- This panel closes the upper left front corner of a charger cabinet and is welded into its body.
- Datum: x from the cabinet's rear face, y from its middle to the left, z from the ground.
- Side wall: outer face at y = 400, ending at x = 360 in a flange 25 deep.
- Front plate: outer face at x = 494, edge 369 from the middle.
- Panels below end at z = 1330. Their corner runs from x = 480, y = 400 to x = 494, y = 370, and must continue upward.
- Roof: its underside is at z = 2110 over the outer face and rises inward by 10 degrees.
- A round cup sits in the side face at x = 420, z = 1427. Its body is 79.2 across, its rim 90, and the rim needs a flat seat.
- A decorative strip 21 wide is bonded to the slanted corner.
- No load beyond people leaning on it. Outdoors, with rain and salt.
- Quantity: 800 a year.

Three faces are needed: the side, the slanted corner and a flange against the side wall. One sheet with two bends gives all three without a weld on a visible edge. The bends are 65 degrees at the corner and 90 degrees at the flange.

The side face is 120 wide. An 80 mm hole in its middle leaves 20 on each side, and the cup's 90 mm rim covers the cut edge and still lies at least 11 clear of the bends. The slanted face is 33 wide, enough for the 21 mm strip. The slanted face and the flange are cut at the top to the roof's 10 degree slope, so that they close against the roof for welding.

I use 2 mm electro-galvanised DC01, laser cut and bent on a brake with an inside radius of 2. The zinc slows rust where the coat is chipped and salt gets in. Powder coat goes on after the body is welded, because welding would burn it off the seams.

The part in FreeCAD (millimetres):

```python
"""Upper cheek left.

x and z are the cabinet's, but y runs to the right here, so the panel lies at negative y.
"""

import FreeCAD as App
import Part
from FreeCAD import Vector
from math import cos, radians, sin, tan

T = 2  # sheet of body and doors; all bends have an inside radius of one thickness
HALF = 400
HEIGHT = 2135
CREST = 270
ROOF_ANGLE = 10
EAVE = HEIGHT - (HALF - CREST) * tan(radians(ROOF_ANGLE))
SEAM_X = 360  # between side wall and cheek
SIDE_X = SEAM_X / 2  # rear end of the box that trims the top
RETURN = 25
CHEEK_X, SLANT, BEVEL = 480, 25, 30  # front corner, slant of the bevel from the y axis, width of the bevel along y
SLOPE = tan(radians(SLANT))
WAIST_Z = 1150
WAIST_H = 360
WAIST_TOP = WAIST_Z + WAIST_H / 2
CUP_X = 420
CUP_Z = 1427
CUP_HOLE = 80
JAMB_Y = HALF - RETURN


def bevel_x(y):
    """The front corners lie in one plane on each side, from the plinth to the roof."""
    return CHEEK_X + (HALF - y) * SLOPE


def round_uprights(shape, corners, radius):
    """Fillet the vertical edges that stand on the corners (x, y)."""
    edges = [
        e for e in shape.Edges
        if any(abs(e.CenterOfMass.x - x) < 0.001 and abs(e.CenterOfMass.y - y) < 0.001 for x, y in corners)
    ]
    return shape.makeFillet(radius, edges)


def make_right_upper_cheek():
    end = HALF - BEVEL
    slant = radians(SLANT)

    # corners of the two bends, outside and inside of the sheet
    outer = [(CHEEK_X, HALF), (SEAM_X, HALF)]
    inner = [(SEAM_X + T, HALF - T), (CHEEK_X - T * tan(radians(90 - SLANT) / 2), HALF - T)]

    points = [(bevel_x(end), end), *outer, (SEAM_X, JAMB_Y), (SEAM_X + T, JAMB_Y), *inner,
              (bevel_x(end) - T * cos(slant), end - T * sin(slant))]
    corners = [Vector(x, y, WAIST_TOP) for x, y in points]
    profile = Part.Face(Part.makePolygon(corners + corners[:1]))
    sheet = profile.extrude(Vector(0, 0, HEIGHT - WAIST_TOP))
    sheet = round_uprights(sheet, outer, 2 * T)
    sheet = round_uprights(sheet, inner, T)

    # everything above the underside of the roof sheet
    above = Part.makeBox(400, 200, 100, Vector(0, -100, -T))
    above.Placement = App.Placement(Vector(SIDE_X, HALF, EAVE), App.Rotation(Vector(1, 0, 0), -ROOF_ANGLE))

    cup = Part.makeCylinder(CUP_HOLE / 2, T + 2, Vector(CUP_X, HALF + 1, CUP_Z), Vector(0, -1, 0))
    return sheet.cut(above).cut(cup)


piece = make_right_upper_cheek()

result = piece.mirror(Vector(0, 0, 0), Vector(0, 1, 0))
Part.show(result)
```
